This piece is the outer conductor of a 50 ohm coaxial plug and carries its other parts. Depths run back from its front end, which stops on the jack's floor.

- Grips a jack bore of 8.10 to 8.15 mm, 8.3 deep, for 500 matings
- Holds a PTFE insulator, 7.1 mm across, from 0.35 to 14.0. It is pressed in from the front and has a 7.3 mm barb from 12.6. It must not be squeezed ahead of 8.5
- Lets a 2.9 mm pin collar and the cable's 2.95 mm dielectric in from behind; the pin's barrel is 2.14 mm, in an insulator bore of 2.46 mm once pressed in
- Seats a gasket, 7.8 mm bore, from 8.15 to 9.65
- Stops and guides a sleeve with a 10.8 mm step at 9.65 and a 12.0 mm chamber behind
- Takes springs, 8.5 mm bore, at 10.4: 10 to 55 N in use, at worst 445 N, arriving outside radius 5.35
- Takes braid under a ferrule of 5.5 mm bore, crimped to a 5.41 mm hexagon
- At most 28 mm long; 500,000 a year

Nearly every demand is concentric, so I turn the body from free-cutting brass bar and nickel plate it.

Six fingers end in 8.28 mm beads, which the jack presses in by up to 0.10 mm each. Their 7.35 mm bore keeps them off the insulator. Six slits also lie in opposite pairs, so one saw pass can cut two.

By 9.0 the bore has narrowed to 7.0 mm to grip the insulator. Solid PTFE round the pin would give 60 / √2.08 × ln(7 / 2.14) = 49 ohms; with the air between the barrel and the insulator's 2.46 mm bore it is 60 × √(ln(7 / 2.14) × (ln(2.46 / 2.14) + ln(7 / 2.46) / 2.08)) = 52 ohms, 2 over the nominal 50. By itself that gives a standing wave ratio of at most (52 / 50)² = 1.08, where BNC plugs are usually allowed 1.3, so the 7.0 mm can stay. A 7.4 mm recess takes the barb.

The 11.8 mm flange guides the sleeve with 0.1 mm a side. It is 0.75 mm thick: 445 N at radius 5.7 bends its root to about 280 MPa, close to yield, so it needs a pull test.

The tail, 4.3 mm outside and 3.2 inside, passes the dielectric and shields it from the crimp. A diamond knurl 0.12 mm deep bites into the braid.

The model, in CadQuery:

```python
"""Body. Outer contact, flange, barrel and crimp tail."""

from math import asin, cos, pi, sin
import cadquery as cq

LENGTH = 26
PLANE = 1.2  # the reference plane, at the finger tips, behind the sleeve's front
NOSE_R, EDGE = 0.2, 0.2  # root radius of turned shoulders, edge break
SLEEVE_L = 15
LIP_T = 0.6
LIP_AT = SLEEVE_L - LIP_T
GASKET_AT = 9.35
GASKET_T = 1.5
STEP_AT = GASKET_AT + GASKET_T  # where the sleeve rests on the body's flange
SPRING_T = 0.35
RISE = 0.45
FRONT_WASHER_T = 0.6
REAR_WASHER_T = 0.6
SPRING_H = RISE + SPRING_T
REAR_WASHER_AT = LIP_AT - REAR_WASHER_T
REAR_SPRING_AT = REAR_WASHER_AT - SPRING_H
FRONT_WASHER_AT = REAR_SPRING_AT - FRONT_WASHER_T
FRONT_SPRING_AT = FRONT_WASHER_AT - SPRING_H
BODY_L = LENGTH - PLANE
BEAD_D, BEAD_L, BEAD_RUN = 8.28, 1.3, 0.5  # IEC 61169-8: springs into the jack's bore of 8.10 to 8.15
FINGERS, FINGER_D, FINGER_BORE, SLIT_W, SLIT_L = 6, 8, 7.35, 0.4, 7.2
FINGER_L, TAPER_L = 8.5, 0.5  # the insulator must not be squeezed ahead of FINGER_L
FLANGE_D, BARREL_D = 11.8, 8.3
FLANGE_FROM, FLANGE_TO = STEP_AT - PLANE, FRONT_SPRING_AT - PLANE
SOCKET_D, SOCKET_L = 7, 14  # about 50 ohm round the pin's barrel, in PTFE and a little air
RECESS_D, RECESS_W = 7.4, 1.5  # takes the insulator's barb
TAIL_D, TAIL_L = 4.3, 9
TAIL_BORE = 3.2  # RG58: takes the dielectric of 2.95
KNURL_TEETH, KNURL_ROWS, KNURL_ROW, KNURL_DEPTH = 16, 9, 0.7, 0.12
KNURL_CREST, KNURL_FOOT = 0.5, 0.85  # a tooth's share of the pitch
KNURL_PITCH, KNURL_L = pi * TAIL_D / KNURL_TEETH, (KNURL_ROWS + 1) * KNURL_ROW
KNURL_AT = BODY_L - TAPER_L - KNURL_L


def diamond(share):
    across, along = share * KNURL_PITCH / 2, share * KNURL_ROW
    return [(across, 0), (0, along), (-across, 0), (0, -along)]


def knurl_tooth():
    return (
        cq.Workplane("YZ", origin=(TAIL_D / 2, 0, 0))
        .polyline(diamond(KNURL_CREST)).close()
        .workplane(offset=-2 * KNURL_DEPTH)
        .polyline(diamond(KNURL_FOOT)).close()
        .loft(ruled=True)
        .val()
    )


tail_at, recess_at, tooth = BODY_L - TAIL_L, SOCKET_L - RECESS_W, knurl_tooth()

# the bead's flanks are arcs that run tangent into its land
bead_h = (BEAD_D - FINGER_D) / 2
bead_r = (BEAD_RUN**2 + bead_h**2) / (2 * bead_h)
half = asin(BEAD_RUN / bead_r) / 2
bead_mid = (BEAD_D / 2 - bead_r * (1 - cos(half)), BEAD_RUN - bead_r * sin(half))

body = (
    cq.Workplane("XZ")
    .moveTo(FINGER_BORE / 2, 0)
    .lineTo(FINGER_D / 2, 0)
    .threePointArc(bead_mid, (BEAD_D / 2, BEAD_RUN))
    .lineTo(BEAD_D / 2, BEAD_L - BEAD_RUN)
    .tangentArcPoint((-bead_h, BEAD_RUN))
    .lineTo(FINGER_D / 2, FLANGE_FROM - NOSE_R)
    .tangentArcPoint((NOSE_R, NOSE_R))
    .lineTo(FLANGE_D / 2 - EDGE, FLANGE_FROM)
    .tangentArcPoint((EDGE, EDGE))
    .lineTo(FLANGE_D / 2, FLANGE_TO - EDGE)
    .tangentArcPoint((-EDGE, EDGE))
    .lineTo(BARREL_D / 2 + NOSE_R, FLANGE_TO)
    .tangentArcPoint((-NOSE_R, NOSE_R))
    .lineTo(BARREL_D / 2, tail_at - 2 * EDGE)
    .tangentArcPoint((-2 * EDGE, 2 * EDGE))
    .lineTo(TAIL_D / 2 + NOSE_R, tail_at)
    .tangentArcPoint((-NOSE_R, NOSE_R))
    .lineTo(TAIL_D / 2, BODY_L - 2 * EDGE)
    .lineTo(TAIL_D / 2 - EDGE, BODY_L)
    .lineTo(TAIL_BORE / 2, BODY_L)
    .lineTo(TAIL_BORE / 2, SOCKET_L)
    .lineTo(RECESS_D / 2, SOCKET_L)
    .lineTo(RECESS_D / 2, recess_at)
    .lineTo(SOCKET_D / 2, recess_at)
    .lineTo(SOCKET_D / 2, FINGER_L + TAPER_L)
    .lineTo(FINGER_BORE / 2, FINGER_L)
    .close()
    .revolve(360, (0, 0, 0), (0, 1, 0))
)

# slits between the spring fingers
slits = (
    cq.Workplane("XY")
    .polarArray(FINGER_D / 2, 0, 360, FINGERS)
    .rect(FINGER_D / 2, SLIT_W)
    .extrude(SLIT_L)
)
body = body.cut(slits)

# diamond knurl that bites into the braid
ring = (
    cq.Workplane("XY", origin=(0, 0, KNURL_AT))
    .circle(TAIL_D)
    .circle(TAIL_D / 2 - KNURL_DEPTH)
    .extrude(KNURL_L)
)
teeth = [
    tooth.moved(cq.Location((0, 0, KNURL_AT + (row + 1) * KNURL_ROW), (0, 0, 1), (i + row / 2) * 360 / KNURL_TEETH))
    for row in range(KNURL_ROWS)
    for i in range(KNURL_TEETH)
]
body = body.cut(ring).union(cq.Compound.makeCompound(teeth))

result = body
```
